- One of four corner posts in a steel pedestal under a robot arm.
- It stands between two horizontal steel plates, 790 x 560 mm, whose facing sides are 514.9 mm apart. The upper plate must come off.
- Datum: the plates' middle. The post's outer faces lie at 395 and 280 mm, flush with the plates, whose corners have a 13 mm radius. A sheet skin wraps round that corner.
- Steel bars, 15.88 mm thick and flush outside, run from post to post at top and bottom.
- An M16 foot is screwed through the lower plate at 372.5 and 257.5 mm; its stem stands up to 34 mm above that plate.
- Worst load: the whole pedestal with its arm, 260 kg, on one corner.
- 120 a year, indoors.

The foot's stem comes up exactly where the post stands, so the post has to be hollow. A 45 mm square tube centres on the stem, and with a 3 mm wall it leaves a 39 mm opening round it.

The tube's 13 mm corner radius continues that of the plates, so the skin lies against it without a gap. Stock square tube won't do: with a 3 mm wall its corners have a radius of about 6 mm, and would stand out 2.9 mm past those of the plates, into the skin. So the tube is made from two channels, 45 mm wide and 22.5 mm high, folded from 3 mm sheet with a 10 mm inner radius. They are welded along both seams, which are ground flush outside.

The load hardly matters: 2.6 kN on 445 mm² is 6 MPa. The wall is chosen for welding to the lower plate and the bars. Mild steel S235 welds to both without special care.

The upper plate only rests on the posts, so all four must have the same length. They are sawn square to 514.9 mm, and the welded pedestal is coated as one.

The model, in FreeCAD:

```python
"""Pedestal leg. It stands on z = 0, the top of the lower plate; its axis is the origin, 372.5 and 257.5 mm from the plates' middle."""

import FreeCAD as App
import Part
from FreeCAD import Vector
import math

DECK_HEIGHT, DECK_PLATE = 675, 19.05  # height of the upper plate's top over the floor, and the thickness of both plates
PEDESTAL_TOP = DECK_HEIGHT
PEDESTAL_BOTTOM = 122
PEDESTAL_LEG = 45
PEDESTAL_CORNER = 13
LEG_LENGTH = PEDESTAL_TOP - PEDESTAL_BOTTOM - 2 * DECK_PLATE
LEG_WALL = 3


def rounded_square(size, radius):
    """Face of a square with rounded corners, centred on the origin in XY."""
    h = size / 2
    c = h - radius
    m = c + radius * math.sqrt(0.5)
    edges = [
        Part.LineSegment(Vector(-c, -h, 0), Vector(c, -h, 0)),
        Part.Arc(Vector(c, -h, 0), Vector(m, -m, 0), Vector(h, -c, 0)),
        Part.LineSegment(Vector(h, -c, 0), Vector(h, c, 0)),
        Part.Arc(Vector(h, c, 0), Vector(m, m, 0), Vector(c, h, 0)),
        Part.LineSegment(Vector(c, h, 0), Vector(-c, h, 0)),
        Part.Arc(Vector(-c, h, 0), Vector(-m, m, 0), Vector(-h, c, 0)),
        Part.LineSegment(Vector(-h, c, 0), Vector(-h, -c, 0)),
        Part.Arc(Vector(-h, -c, 0), Vector(-m, -m, 0), Vector(-c, -h, 0)),
    ]
    return Part.Face(Part.Wire([e.toShape() for e in edges]))


outer = rounded_square(PEDESTAL_LEG, PEDESTAL_CORNER).extrude(Vector(0, 0, LEG_LENGTH))
inner = rounded_square(PEDESTAL_LEG - 2 * LEG_WALL, PEDESTAL_CORNER - LEG_WALL).extrude(Vector(0, 0, LEG_LENGTH))

result = outer.cut(inner)
Part.show(result)
```
